- Closes the back of a right wing half, and carries the aileron's hinges.
- Datum: x outward from the root, y forward, z up from the flat underside.
- It may fill the space from y -67 to y -63, and from the root to the tip plate at x 979.
- Skins above and below are glued to it. The lower one's inner face is at z 0.4. The upper one's falls from z 9.1 at y -63 to z 8.1 at y -67.
- A fixed trailing edge is glued behind it from x 1 to 262, and the aileron moves behind it from x 322 to 978.
- Hinges: three 2.5 mm shanks along y, at x 385, 660 and 940, z 4. Each goes on into a glued block 7 mm deep in front.
- Load: up to 35 N fore and aft at the inner hinge.
- Three a year. Lightness counts.

Skins hold this strip along its whole length, top and bottom, so it needs little strength of its own. It needs a good gluing face and low mass. Cedar gives both.

I saw one strip 979 mm long and 4 mm thick, so there is no joint between the fixed edge, the boom's gap and the aileron. Its top is bevelled to the skin's slope: 8.7 mm high in front and 7.7 behind. A square top would touch the skin along one edge only, and the glue would have to fill the rest.

Three 2.5 mm holes are drilled straight through at z 4. Held by 4 mm of cedar alone, a hinge shank would have about 31 mm² of glue, and 35 N would load it at 1.1 MPa. The blocks in front more than double the depth, so the spar stays thin everywhere and only the hinge points are thick.

CAD program (FreeCAD, mm):

```python
"""Right rear spar."""

import math
import FreeCAD as App
import Part
from FreeCAD import Vector

VENEER = 0.4
WING_FOIL = {"crest_front": 23, "crest_back": 13, "thick": 19, "front_r": 110, "back_r": 310}
PANEL_L = 979
REAR_SPAR = (-67, -63)
HINGE_Z = 4
AILERON_HINGES = (385, 660, 940)
HINGE_D = 2.5


def foil_top(foil, y, under=0):
    """Height of the upper skin at y, or of a line so far under it."""
    if y > foil["crest_front"]:
        radius, past = foil["front_r"], y - foil["crest_front"]
    else:
        radius, past = foil["back_r"], max(foil["crest_back"] - y, 0)
    return foil["thick"] - radius + math.sqrt((radius - under) ** 2 - past ** 2)


foil = WING_FOIL
x0 = 0
x1 = PANEL_L
hinges = AILERON_HINGES

corners = [(y, VENEER) for y in REAR_SPAR] + [(y, foil_top(foil, y, VENEER)) for y in REAR_SPAR[::-1]]
points = [Vector(x0, y, z) for y, z in corners]
section = Part.Face(Part.makePolygon(points + points[:1]))
spar = section.extrude(Vector(x1 - x0, 0, 0))
for x in hinges:
    spar = spar.cut(Part.makeCylinder(HINGE_D / 2, REAR_SPAR[1] - REAR_SPAR[0],
                                      Vector(x, REAR_SPAR[0], HINGE_Z), Vector(0, 1, 0)))

result = spar
Part.show(result)
```
